Hinge for a blade guard that an operator flips open by finger to change blades.

- Fixed side: an aluminium plate 8 mm thick, tapped M5 right through. A steel pipe head lies flat on the plate's back and covers the upper edge of the hole, from 1 mm above its centre.
- Moving side: the guard, 24.9 mm thick with a 6 mm bore, lies against the plate's front face and swings 60 degrees. It must turn freely without rattling and must not come off.
- An over-centre spring pulls on the guard with up to 25 N, in a plane 33 mm in front of the plate. The spring is 8 mm thick and sweeps across the hinge, so nothing may stand more than 29 mm off the plate.
- Removed with a screwdriver from the front.
- Constant spray of pure water and slurry.
- 120 a year, one for each machine.

A shoulder screw does all of it in one turned piece, with thread locker to keep it in. The 5.95 mm shank leaves 0.05 mm in the guard's bore. It is 25.1 mm long, 0.2 more than the guard, so tightening the screw can't pinch the hinge.

The 10 mm head keeps the guard on. It is only 3 mm thick, which puts its top 28.1 mm off the plate and 0.9 mm clear of the spring. A 1.5 mm slot takes the screwdriver.

Behind the shank a 3.9 mm undercut lets the shoulder seat. That is the weakest section. It ends 2 mm inside the plate, so 25 N at 35 mm gives 875 N mm, or about 150 MPa if the shoulder gave no support. Passivated 304 carries that and stands the spray. The seat is a ring less than 0.5 mm wide on aluminium, so the screw wants only light tightening. Nothing in its shape keeps it tight, though: each swing of the guard rubs on shank and head and can work the screw loose, right beside the blade. So the thread goes in with a drop of low-strength thread locker near its tip, where it stays out of the guard's bore, renewed whenever the screw has been out. A screwdriver still undoes it.

The threaded end stops 7.5 mm from the shoulder, 0.5 mm short of the pipe head. At the plate's full 8 mm there would be no gap, and the tip could strike the pipe head before the shoulder seats.

CAD program (build123d, mm):

```python
"""Guard pivot."""

from build123d import *

CUT = Mode.SUBTRACT
GUARD_S0 = -13
GUARD_S1 = 12
PIVOT_SLOT = 1.5


def span(size, middle=0):
    return middle - size / 2, middle + size / 2


def block(xs, ys, zs, mode=Mode.ADD):
    with Locations((sum(xs) / 2, sum(ys) / 2, sum(zs) / 2)):
        Box(*(abs(b - a) for a, b in (xs, ys, zs)), mode=mode)


def turned(profile, mode=Mode.ADD):
    """A profile of (diameter, z) revolved about z."""
    with BuildSketch(Plane.XZ) as section:
        Polygon(*[(d / 2, z) for d, z in profile], align=None)
    revolve(section.sketch, Axis.Z, mode=mode)


long = GUARD_S1 - GUARD_S0 + 0.1
with BuildPart() as pivot:
    # The tip stays 0.5 short of the pipe head behind the plate; the thread goes in with low-strength thread locker
    turned([(0, -7.5), (4, -7.5), (5, -7), (5, -2), (3.9, -2), (3.9, 0), (5.95, 0), (5.95, long), (10, long), (10, long + 3), (0, long + 3)])
    block(span(PIVOT_SLOT), span(10), (long + 3 - PIVOT_SLOT, long + 3), CUT)

result = pivot.part
```
